An open two-stage gear train drives each wheel of a learner's robot. This is the middle member: it takes 5:1 from the motor and gives 5:1 to the wheel. Positions are from the robot's centre line.

- Fixed brass axle, 3 mm, ending at 42.
- Motor pinion: acetal, 10 teeth, module 0.5, 20 degrees, shift +0.45, at 15.15 mm centres, with teeth from 34 to 39.
- Wheel gear: acetal, 50 teeth, shift -0.25, 25.8 over the tips, at 15.1 mm centres, with teeth from 37.7 to 39.5.
- Inward it is stopped by the board's edge at 34.0, outward by a land on the wheel gear at 37.2.
- A black film, 22 mm across with a 6.4 mm hole and six gaps round its rim, sticks to the inboard face, and an optical sensor needs a pale ground behind it.
- The tooth force toward the wheel is 3.2 N at stall.

Yearly need: 20,000.

Both neighbours are acetal, so I mould this gear in PA6, which runs better against acetal than acetal does against itself. Left off-white, it is also the sensor's pale ground.

The large gear has 50 teeth, 1.8 wide. The pinion has 10 teeth with a shift of +0.45, which lifts the root radius to 2.1 and leaves 0.55 of wall round the 3.1 bore. At stall its teeth see about 3.2 / (1.8 x 0.5 x 0.25) = 14 MPa.

The pinion reaches from 37 to 41. That covers the wheel gear's face and leaves 1.5 beyond it, where the gates can sit on an end that nothing touches. Inboard, a land 6 across and 1 high runs against the board and holds the film clear of it. The gear floats 0.2 either way, on a bore 6.8 long that keeps it upright. The outboard face has four round recesses, 1 deep.

The part in FreeCAD (millimetres):

```python
"""Intermediate gear. z = 0 is the large gear's inboard face, 35.2 from the robot's centre line; +z points outboard."""

import math
import FreeCAD as App
import Part
from FreeCAD import Vector

RUNNING_BORE = 3.1
MODULE, PRESSURE_ANGLE, DEDENDUM, BACKLASH, ROOT_FILLET = 0.5, 20, 1.25, 0.05, 0.12
PINION_TEETH, PINION_SHIFT, PINION_TIP = 10, 0.45, 6.35
GEAR_TEETH, GEAR_SHIFT, GEAR_TIP = 50, -0.25, 25.8
GEAR_W = 1.8
GEAR_PINION_L = 4
THRUST_D = 6
GEAR_THRUST_L = 1  # this land leaves the gear 0.4 of play in all between the board and the wheel gear's land
RECESS_D, RECESS_R, RECESS_DEPTH, RECESSES = 2.8, 7, 1, 4
BORE_CHAMFER = 0.3

ORIGIN, Z = Vector(0, 0, 0), Vector(0, 0, 1)


def polar(r, degrees):
    return Vector(r * math.cos(math.radians(degrees)), r * math.sin(math.radians(degrees)), 0)


def tooth_outline(teeth, shift, tip_d):
    """A spur gear's section, with a tooth on +x."""
    pitch_r, alpha = MODULE * teeth / 2, math.radians(PRESSURE_ANGLE)
    base_r, root_r, tip_r = pitch_r * math.cos(alpha), pitch_r + MODULE * (shift - DEDENDUM), tip_d / 2
    thickness = MODULE * (math.pi / 2 + 2 * shift * math.tan(alpha)) - BACKLASH

    def half(r):
        roll = math.acos(min(base_r / r, 1))
        return math.degrees(thickness / 2 / pitch_r + math.tan(alpha) - alpha - math.tan(roll) + roll)

    foot_r = max(base_r, root_r)
    foot, middle, tip = [polar(r, half(r)) for r in (foot_r, (foot_r + tip_r) / 2, tip_r)]
    flank = Part.Arc(foot, middle, tip).toShape()

    # the root fillet touches the root circle and either the radial foot of the tooth or its flank
    fillet_r = root_r + ROOT_FILLET
    if foot_r > root_r:
        angle = half(foot_r) + math.degrees(math.asin(ROOT_FILLET / fillet_r))
        centre = polar(fillet_r, angle)
        touch = polar(math.sqrt(fillet_r**2 - ROOT_FILLET**2), half(foot_r))
        side = [Part.LineSegment(touch, foot).toShape(), flank]
    else:
        c, flank_r = flank.Curve.Center, flank.Curve.Radius
        reach = flank_r + ROOT_FILLET
        angle = math.degrees(
            math.atan2(c.y, c.x)
            + math.acos((fillet_r**2 + c.Length**2 - reach**2) / (2 * fillet_r * c.Length))
        )
        centre = polar(fillet_r, angle)
        touch = c + (centre - c) * (flank_r / reach)
        side = [Part.Arc(touch, middle, tip).toShape()]
    root = polar(root_r, angle)
    inward = (root - centre) + (touch - centre)
    inward.normalize()
    side.append(Part.Arc(touch, centre + inward * ROOT_FILLET, root).toShape())

    tooth = [Part.LineSegment(Vector(tip.x, -tip.y, 0), tip).toShape()]
    tooth += side + [e.mirror(ORIGIN, Vector(0, 1, 0)) for e in side]
    tooth.append(Part.Arc(root, polar(root_r, 180 / teeth), polar(root_r, 360 / teeth - angle)).toShape())
    edges = [e.rotated(ORIGIN, Z, 360 / teeth * i) for i in range(teeth) for e in tooth]
    return Part.Face(Part.Wire(Part.sortEdges(edges)[0]))


def bore_outline(d, start, end, lead_in):
    """Half section of a bore along z with a lead-in at its start."""
    points = [(0, start), (d / 2 + lead_in, start), (d / 2, start + lead_in), (d / 2, end), (0, end), (0, start)]
    return Part.Face(Part.makePolygon([Vector(x, 0, z) for x, z in points]))


gear = tooth_outline(GEAR_TEETH, GEAR_SHIFT, GEAR_TIP).extrude(Z * GEAR_W)
pinion = tooth_outline(PINION_TEETH, PINION_SHIFT, PINION_TIP).extrude(Z * GEAR_PINION_L)
pinion.translate(Z * GEAR_W)
thrust = Part.makeCylinder(THRUST_D / 2, GEAR_THRUST_L, Vector(0, 0, -GEAR_THRUST_L))
gear = gear.fuse(pinion).fuse(thrust).removeSplitter()

for i in range(RECESSES):
    place = polar(RECESS_R, 360 / RECESSES * i) + Z * (GEAR_W - RECESS_DEPTH)
    gear = gear.cut(Part.makeCylinder(RECESS_D / 2, RECESS_DEPTH, place))

bore = bore_outline(RUNNING_BORE, -GEAR_THRUST_L, GEAR_W + GEAR_PINION_L, BORE_CHAMFER).revolve(ORIGIN, Z, 360)
gear = gear.cut(bore).removeSplitter()

result = gear
Part.show(result)
```
